- Lower deck of a six-rotor drone. It ties the six arms together and shares out the battery's current.
- Datum: the aircraft's axis. Arms leave it every 60 degrees.
- Each arm stands on the plate's upper face with a post from radius 70 to 80, about 34 wide. It has two M2.5 inserts at radius 75, 21 apart.
- On a hard landing each post pulls outward with about 100 N.
- Two 16 AWG wires from each arm come down inboard of its post and are soldered here. They carry 5 A, with bursts of 9 A. Each arm has its own 10 A fuse on the plate, beside its solder holes.
- The battery socket has two pins 7.2 apart and carries 30 A. It sits between two arms.
- A flight controller, 52 square, stands over the middle on four foam blocks, 7 square and 26 apart.
- Dry outdoor use. 2,000 a year.

The plate has to carry both load and current, so I make it a circuit board: 2 mm glass-epoxy, with plus poured on the upper face and minus on the lower. That replaces a separate wiring star. Each arm's plus hole stands clear of the plus pour and is fed from it through the arm's fuse, so that a short in one arm cannot burn its wires.

The outline is a hexagon 120 across flats with a tab for each arm, out to radius 81. That leaves 4.6 mm of laminate beyond each 2.7 mm screw hole. In line with the holes the 100 N pull crosses about 30 x 2 mm, under 2 MPa, and presses each hole with 50 / (2.5 x 2) = 10 MPa. The tabs run into the hexagon with 10 mm radii.

Each arm's pair of 2.15 mm solder holes lies at radius 56, 6 apart and 14 mm inboard of the post, where an iron can reach. The socket's 2.7 mm holes are at radius 43, midway between two arms. Eight radial slots, 19 x 2.8, start at radius 24, just outside the foam blocks. Routing cuts the whole outline, so no die is needed.

CAD program (CadQuery, mm):

```python
"""Lower plate. Also the power board: plus is poured on its upper face, minus on its lower, both clear of screws and of the flight controller's pins."""

import math
import cadquery as cq

PLATE_T = 2
PLATE_APOTHEM, PLATE_FILLET = 60, 10
TAB_R, TAB_W, TAB_ROOT_R, TAB_ROOT_W = 81, 34.6, 50, 41.6
LOWER_HOLES = [(75, 10.5), (75, -10.5)]
SCREW_HOLE_D = 2.7
RADIAL_SLOTS, RADIAL_SLOT_R, RADIAL_SLOT_W = 8, (24, 43), 2.8  # radii of the inner and outer ends
SUPPLY_PAD_R, SUPPLY_PAD_PITCH, SUPPLY_HOLE_D = 56, 6, 2.15
XT60_R, XT60_ANGLE, XT60_PITCH, XT60_HOLE_D = 43, 30, 7.2, 2.7  # pins of the XT60PW battery socket, on the lower plate


def plate_blank():
    """A hexagon with a tab for each arm."""
    blank = cq.Workplane("XY").polygon(6, 2 * PLATE_APOTHEM / math.cos(math.pi / 6)).extrude(PLATE_T)
    tab = (
        cq.Workplane("XY")
        .polyline([(TAB_ROOT_R, -TAB_ROOT_W / 2), (TAB_R, -TAB_W / 2), (TAB_R, TAB_W / 2), (TAB_ROOT_R, TAB_ROOT_W / 2)])
        .close()
        .extrude(PLATE_T)
    )
    for i in range(6):
        blank = blank.union(tab.rotate((0, 0, 0), (0, 0, 1), 60 * i))
    return (
        blank.edges("|Z")
        .filter(lambda e: math.hypot(e.Center().x, e.Center().y) < TAB_R)
        .fillet(PLATE_FILLET)
    )


slots = (
    cq.Workplane("XY")
    .polarArray(sum(RADIAL_SLOT_R) / 2, 0, 360, RADIAL_SLOTS)
    .slot2D(RADIAL_SLOT_R[1] - RADIAL_SLOT_R[0], RADIAL_SLOT_W)
    .extrude(PLATE_T)
)
plate = plate_blank().cut(slots)

for i in range(6):
    arm = cq.Workplane("XY").transformed(rotate=(0, 0, 60 * i))
    screws = arm.pushPoints(LOWER_HOLES).circle(SCREW_HOLE_D / 2).extrude(PLATE_T)
    pads = (
        arm.pushPoints([(SUPPLY_PAD_R, -SUPPLY_PAD_PITCH / 2), (SUPPLY_PAD_R, SUPPLY_PAD_PITCH / 2)])
        .circle(SUPPLY_HOLE_D / 2)
        .extrude(PLATE_T)
    )
    plate = plate.cut(screws).cut(pads)

xt60 = (
    cq.Workplane("XY")
    .transformed(rotate=(0, 0, XT60_ANGLE))
    .pushPoints([(XT60_R, -XT60_PITCH / 2), (XT60_R, XT60_PITCH / 2)])
    .circle(XT60_HOLE_D / 2)
    .extrude(PLATE_T)
)
plate = plate.cut(xt60)

result = plate
```
